A steel arm turns a 400 A switch from outside its cabinet. Give it an insulating body and a grip for a whole hand; 20,000 a year. Datum: the switch's axis and the outer face of the spindle's flange, 10 mm from the wall. The arm is 15 mm wide and 4 mm thick. Its middle plane lies 5.5 mm out from the datum, leans outward by 13° from 15 mm radius on, and ends at 135 mm. At the axis it has a round eye, 25 mm across, with a spindle head that reaches 8.7 mm out. The hand may push with 250 N anywhere on the grip, in the direction of turning. Fingers need 25 mm behind mid-grip. Stay within 180 mm of the axis and 55 mm of the datum.

The steel carries the bending out to 135 mm, so the body mainly has to insulate, fill the hand and stay on. I injection mould it in bakelite straight over arm and spindle, which locks them in without fasteners.

A 31 mm hub covers the eye and the spindle's head. The arm's cover is 20 mm wide, 2.5 mm beyond the steel on each side. A collar near 78 mm marks where the grip starts, and from there it widens to 33 mm at its 160 mm tip, so the hand doesn't slip off. At 120 mm radius about 32 mm remain to the wall for fingers.

A solid grip would be far thicker than the cover over the steel and would cure unevenly. Pockets in the inner face therefore run to about 1.6 mm from the arm. The mould must also hold the arm in place: pins at 48 and 104 mm and two side pins do this. Their holes reach down to the steel. Those at 48 and 104 mm are at least 5 mm wide and only 1.6 mm deep from the pockets' floors, so if they stayed open, a finger curled behind the handle could touch the arm. I therefore have both filled with epoxy resin after moulding, flush with the pockets' floors. That takes about 0.1 cm³ a handle and one more step, in which the handle lies with these floors upward and level until the resin has set. The side holes, 2.5 mm wide and about 5 mm deep, are too narrow for a finger and stay open.

The part in CadQuery (millimetres):

```python
"""Handle."""

from math import cos, radians, sin, tan
import cadquery as cq

DRAFT = 0.6
FLANGE_D, FLANGE_T = 30.6, 2
STUB_COLLAR, STUB_HEAD, STUB_HEAD_H = 18, 14, 1.2
CORE_T, CORE_W, CORE_EYE, CORE_L, CORE_Z, CORE_R = 4, 15, 25, 135, 3.5, 4
HUB_D, HUB_H, HANDLE_R, LEAN, KNEE, COLLAR = 31, 11.5, 160, 13, 15, 77
ARM = ((8, 20, 5, 5.8), (KNEE, 20, 4.8, 5.8), (COLLAR, 20, 5.4, 5.8), (COLLAR + 0.5, 22.5, 6.5, 7), (COLLAR + 3, 22.5, 6.5, 7),
       (COLLAR + 3.5, 20.5, 5.4, 5.8), (HANDLE_R + 1, 33, 10.5, 6))  # radius, width, depth inward and outward
ARM_Z, ARM_EDGE, POCKET_FLOOR = CORE_Z + CORE_T / 2, 0.8, 3.7
CORE_PINS, SIDE_PIN = ((48, 5), (104, 7)), (108, 2.5)  # radius and diameter of the pins that hold the core in the mould


def slant(depth):
    return abs(depth) * tan(radians(DRAFT))


def about_x(corners):
    return [*corners, *[(x, -y, r) for x, y, r in corners[::-1] if y]]


def about_y(corners):
    return [*corners, *[(-x, y, r) for x, y, r in corners[::-1] if x]]


def outline(corners, plane="XY", offset=0):
    """The closed wire through corners (x, y, radius), ready to extrude or revolve."""
    points = [cq.Vector(x, y, 0) for x, y, _ in corners]
    face = cq.Face.makeFromWires(cq.Wire.makePolygon(points, close=True))
    for point, (_, _, r) in zip(points, corners):
        if r:
            corner = min(face.Vertices(), key=lambda v: (v.Center() - point).Length)
            face = face.fillet2D(r, [corner])
    sheet = cq.Workplane(plane).workplane(offset=offset)
    return sheet.newObject([face.outerWire().moved(cq.Location(sheet.plane))]).toPending()


def make_spindle():
    """The end of the spindle that sits in the handle; the handle's hub sits on z = 0."""
    collar = cq.Workplane("XY").circle(STUB_COLLAR / 2).extrude(CORE_Z)
    head = cq.Workplane("XY", origin=(0, 0, CORE_Z + CORE_T)).box(STUB_HEAD, STUB_HEAD, STUB_HEAD_H, centered=(True, True, False))
    return (
        cq.Workplane("XY").circle(FLANGE_D / 2).extrude(-FLANGE_T)
        .union(collar)
        .edges(cq.selectors.RadiusNthSelector(0)).edges("<Z").fillet(1)
        .union(head)
    )


def arm_z(r):
    return ARM_Z + max(r - KNEE, 0) * tan(radians(LEAN))


def core_outline(end):
    return about_x([(end, CORE_W / 2, 2), (KNEE - 2, CORE_W / 2, 2), (CORE_EYE / 4, CORE_EYE / 2, 5), (-CORE_EYE / 2, CORE_EYE / 2, CORE_EYE / 2 - 0.5)])


def make_handle_core():
    """Bent strip, with the spindle's stub filling its eye."""
    half, lean = CORE_T / 2, radians(LEAN)
    miter, dx, dz = half * tan(lean / 2), half * sin(lean), half * cos(lean)
    strip = [
        (-CORE_EYE, ARM_Z - half, 0),
        (KNEE + miter, ARM_Z - half, CORE_R + CORE_T),
        (CORE_L + dx, arm_z(CORE_L) - dz, 0),
        (CORE_L - dx, arm_z(CORE_L) + dz, 0),
        (KNEE - miter, ARM_Z + half, CORE_R),
        (-CORE_EYE, ARM_Z + half, 0),
    ]
    return (
        outline(strip, "XZ").extrude(CORE_EYE, both=True)
        .intersect(outline(core_outline(HANDLE_R)).extrude(HANDLE_R))
        .faces(">X").edges("not |Y").fillet(2)
    )


def below(offset):
    """The space under the leaning plane at this height from the arm's middle."""
    lean = radians(LEAN)
    leaning = cq.Plane((KNEE, 0, ARM_Z + offset), (cos(lean), 0, sin(lean)), (-sin(lean), 0, cos(lean)))
    return cq.Workplane(leaning).rect(2 * HANDLE_R, HANDLE_R).extrude(-HANDLE_R)


def side_pins(length):
    r, d = SIDE_PIN
    return [
        cq.Workplane(obj=cq.Solid.makeCone(d / 2, d / 2 + slant(length), length, cq.Vector(r, way * CORE_W / 2, arm_z(r)), cq.Vector(0, way, 0)))
        for way in (1, -1)
    ]


def handle_body():
    tip, r = arm_z(HANDLE_R), HUB_D / 2
    sections = []
    for x, width, inward, outward in ARM:
        half = [(width / 2 - 2 * slant(z), arm_z(x) + z, ARM_EDGE if z else 0) for z in (-inward, 0, outward)]
        sections.append(outline(about_y(half), "YZ", x).val())
    body = cq.Workplane(obj=cq.Solid.makeLoft(sections, True))

    # the tip is an arc about the shaft
    sweep = (
        cq.Workplane("XZ")
        .polyline([(0, -tip), (HANDLE_R - 4 * slant(tip), -tip), (HANDLE_R, tip), (HANDLE_R - 2 * slant(tip), 2 * tip), (0, 2 * tip)])
        .close()
        .revolve(360, (0, 0, 0), (0, 1, 0))
    )
    # hub
    hub = outline([(0, 0, 0), (r - 0.15, 0, 0), (r, ARM_Z, 0), (r - 0.15, HUB_H, 0.6), (0, HUB_H + 0.8, 0)], "XZ").revolve(360, (0, 0, 0), (0, 1, 0))
    body = body.intersect(sweep).union(hub)

    # pockets in the inner face
    for corners in (
        [(COLLAR - 5, (CORE_W - 1) / 2, 6), (KNEE + 5, (CORE_W - 1) / 2, 6)],
        [(HANDLE_R - 3, 13.5, 4), (COLLAR + 8, 7.8, 6)],
    ):
        pocket = outline(about_x(corners)).extrude(tip, taper=DRAFT)
        body = body.cut(pocket.intersect(below(-POCKET_FLOOR)))

    # left by the pins that hold the core; filled with epoxy resin after moulding
    for x, d in CORE_PINS:
        pin = cq.Workplane(obj=cq.Solid.makeCone(d / 2 + slant(tip), d / 2, tip, cq.Vector(x, 0, 0), cq.Vector(0, 0, 1)))
        body = body.cut(pin.intersect(below(-CORE_T / 2 / cos(radians(LEAN)))))
    return body


def handle_insert():
    return [make_handle_core(), make_spindle()]


handle = handle_body()
for room in handle_insert() + side_pins(CORE_W):
    handle = handle.cut(room)

result = handle
```
